A robot's cast base is bolted to a welded stand. This part closes the top of the stand and carries the base.

Datum: centre of the upper face.
- Below: a square steel tube, 230 mm outside with 8 mm walls, centred and welded on.
- Above: the base's foot, 340 mm square, which needs a flat seat.
- Four M16 screws come down on a 280 mm square and reach 19 mm below the datum face.
- Two 10 mm dowels at x = ±140, y = 0 locate the base; 14 mm of each sits in this part.
- In a crash the robot tips the joint with 9 kN m, in any direction.
- Indoors, with oil mist. 300 a year.

The screws stand outside the tube, so the plate must carry their pull as an overhang. Across a diagonal one screw takes 9,000 / 0.396 = 23 kN, about 39 mm outside the tube's corner. The section there is some 164 mm wide. At 19.5 mm thick that gives about 86 MPa, well below the yield of S235.

S235 welds readily to the tube. The outline, 340 mm square with R16 corners, and the 150 mm central opening are laser cut from 20 mm sheet. Welding pulls the plate out of flat, so 0.5 mm is left for grinding afterwards. The four M16 threads and two reamed holes are also made after welding, which keeps their pattern true. The threads run right through; the dowel holes are blind, so the dowels can't drop out.

The part in FreeCAD (millimetres):

```python
"""Top plate."""

import FreeCAD as App
import Part
from FreeCAD import Vector

STOCK = 3
FOOT_W = 340
FOOT_R = 16
FOOT_PITCH = 280
TOP_T = 19.5
TOP_VENT = 150


def corners(w, h):
    return [(i * w / 2, j * h / 2) for i, j in ((1, 1), (-1, 1), (-1, -1), (1, -1))]


FOOT_BOLTS, FOOT_DOWELS = corners(FOOT_PITCH, FOOT_PITCH), [(FOOT_PITCH / 2, 0), (-FOOT_PITCH / 2, 0)]


def through(x, y, d):
    """The metal that a hole through the plate takes away."""
    return Part.makeCylinder(d / 2, TOP_T + 2 * STOCK, Vector(x, y, -TOP_T - STOCK))


def blind_ream(x, y, d, depth):
    """The metal that a drilled and reamed blind hole takes away."""
    core = d - 0.2
    deep = depth + 1
    point = 0.18 * d
    tip = Part.makeCone(0, core / 2, point, Vector(x, y, -deep - point))
    drill = Part.makeCylinder(core / 2, deep - depth, Vector(x, y, -deep))
    ream = Part.makeCylinder(d / 2, depth + STOCK, Vector(x, y, -depth))
    return tip.fuse(drill).fuse(ream)


plate = Part.makeBox(FOOT_W, FOOT_W, TOP_T, Vector(-FOOT_W / 2, -FOOT_W / 2, -TOP_T))
plate = plate.makeFillet(FOOT_R, [e for e in plate.Edges if e.BoundBox.ZLength > TOP_T / 2])
plate = plate.cut(through(0, 0, TOP_VENT))

TOP_TAPS = [through(x, y, 16) for x, y in FOOT_BOLTS]
TOP_DOWELS = [blind_ream(x, y, 10, 14) for x, y in FOOT_DOWELS]
for cutter in TOP_TAPS + TOP_DOWELS:
    plate = plate.cut(cutter)

result = plate.removeSplitter()
Part.show(result)
```
